- One of two alternating kinds of link in the flat chains that hold a spur on a boot.
- At each end it lies in a strip link 13 mm wide, of 0.8 mm strip, curled to an inside radius of 1.6 mm. It must hinge there.
- A taut strip link holds the bars of its two neighbours about 7.1 mm apart. The chain's pitch sets the step of adjustment, 16 mm at most.
- A hook's bill, 1.5 mm thick and 5 mm wide, must enter any link between the two strip links.
- Pull: 150 N, without a lasting bend.
- No heat in assembly; rain and sweat.
- 27 a spur, 5,400 a year.

The hook and the pitch fix the length between them. With its bars 7.5 mm apart the taut pitch is 14.6 mm, and about 4 mm stays free between the strip links for a 1.5 mm bill.

The link is an oblong of 1.8 mm half-hard nickel silver wire, 19.3 mm wide outside. That leaves 15.7 mm inside for the 13 mm strip. The inside corner radius is one wire diameter, which half-hard wire takes without cracking.

I do not solder it, since heat would soften the wire. The butt joint is in the middle of one bar, where a strip link covers it and keeps it off boot and fingers. The strip bears on the bar near its edges, 2.25 mm from the line of the link's side. So 75 N × 2.25 mm / 0.57 mm³, plus tension, is about 325 MPa, against a yield strength of about 430 MPa for the half-hard wire. The link springs back, with a margin of about 1.3.

The part in FreeCAD (millimetres):

```python
"""Wire link."""

import FreeCAD as App
import Part
from FreeCAD import Vector

JOINT = 0.2  # the link is butted, and holds by the temper of its half-hard wire
LINK_L, LINK_W, LINK_R, LINK_WIRE = 7.5, 17.5, 2.7, 1.8  # the inside radius of every link's corners is one wire diameter


def link_run(length=LINK_L, width=LINK_W, radius=LINK_R):
    """An oblong link with its bars at x = 0 and x = length. The joint lies hidden in a strip link."""
    bar = width - 2 * radius
    z = Vector(0, 0, 1)
    return Part.Wire([
        Part.makeLine(Vector(0, -JOINT / 2, 0), Vector(0, -bar / 2, 0)),
        Part.makeCircle(radius, Vector(radius, -bar / 2, 0), z, 180, 270),
        Part.makeLine(Vector(radius, -width / 2, 0), Vector(length - radius, -width / 2, 0)),
        Part.makeCircle(radius, Vector(length - radius, -bar / 2, 0), z, 270, 360),
        Part.makeLine(Vector(length, -bar / 2, 0), Vector(length, bar / 2, 0)),
        Part.makeCircle(radius, Vector(length - radius, bar / 2, 0), z, 0, 90),
        Part.makeLine(Vector(length - radius, width / 2, 0), Vector(radius, width / 2, 0)),
        Part.makeCircle(radius, Vector(radius, bar / 2, 0), z, 90, 180),
        Part.makeLine(Vector(0, bar / 2, 0), Vector(0, JOINT / 2, 0)),
    ])


profile = Part.Wire(Part.makeCircle(LINK_WIRE / 2, Vector(0, -JOINT / 2, 0), Vector(0, -1, 0)))
result = link_run().makePipeShell([profile], True, False)
Part.show(result)
```
